A trolley jack of about 15.5 kg is picked up by a grip on its side. We need that grip, one for each side, 8,000 a year.

- It is fixed to a flat side plate 8 mm thick by two M6 × 20 countersunk screws, which come through from the inside, 148 mm apart.
- One gloved hand lifts the whole jack by it. Allow 450 N for a jerk, pulling straight away from the plate.
- Beside it, the castor brackets stand 56 mm out from the plate. The grip must not stand out further.
- It gets wet, oily and knocked, and must stay comfortable to hold.

A single bent rod does the job without joints: 14 mm aluminium 6061, round and thick enough to hold. As a simple beam over 148 mm, 450 N gives 16.7 N·m and about 62 MPa, far below yield.

The rod's centreline stands 41 mm off the plate. That leaves 34 mm for gloved fingers, and the outside, at 48 mm, stays within the brackets' 56 mm. The bends have a 22 mm radius, which leaves 104 mm of straight grip.

The rod is bent soft, then solution-treated, quenched and aged to T6. Ageing alone would leave soft 6061 with a yield of about 55 MPa, less than the 62 MPa above. Each leg keeps 19 mm straight, so that the M6 thread, 17 mm deep, lies wholly in straight metal. The screws reach 12 mm into it. The aluminium is left bare, so there is no coating for knocks to chip.

The part in CadQuery (millimetres):

```python
"""Carry handle."""

import math
import cadquery as cq

SIDES = (-1, 1)
COARSE = {6: 1, 8: 1.25, 10: 1.5, 16: 2}  # thread pitches
POINT = math.tan(math.radians(31))  # depth of a 118 degree drill point over its radius
TAP_DEPTH = 17
CARRY_SPAN = 148
CARRY_REACH = 41
CARRY_D = 14
CARRY_BEND = 22


def hole(at, d, depth, tap, tap_depth, point=POINT):
    """A drilled hole with its point, tapped at its mouth."""
    return (
        cq.Workplane("XZ", origin=at)
        .polyline([
            (0, 0),
            (tap / 2, 0),
            (tap / 2, tap_depth),
            (d / 2, tap_depth),
            (d / 2, depth),
            (0, depth + d / 2 * point),
        ])
        .close()
        .revolve(360, (0, 0, 0), (0, 1, 0))
    )


def screw_hole(size, depth=TAP_DEPTH):
    """Drill, its depth, tap and its depth for a coarse screw."""
    return round(size - COARSE[size] + 0.01, 1), depth + 2 * COARSE[size], size, depth


half = CARRY_SPAN / 2
path = (
    cq.Workplane("XZ")
    .moveTo(-half, 0)
    .lineTo(-half, CARRY_REACH - CARRY_BEND)
    .tangentArcPoint((CARRY_BEND, CARRY_BEND))
    .lineTo(half - CARRY_BEND, CARRY_REACH)
    .tangentArcPoint((CARRY_BEND, -CARRY_BEND))
    .lineTo(half, 0)
)
handle = cq.Workplane("XY", origin=(-half, 0, 0)).circle(CARRY_D / 2).sweep(path)
for s in SIDES:
    handle = handle.cut(hole((s * half, 0, 0), *screw_hole(6)))

result = handle
```
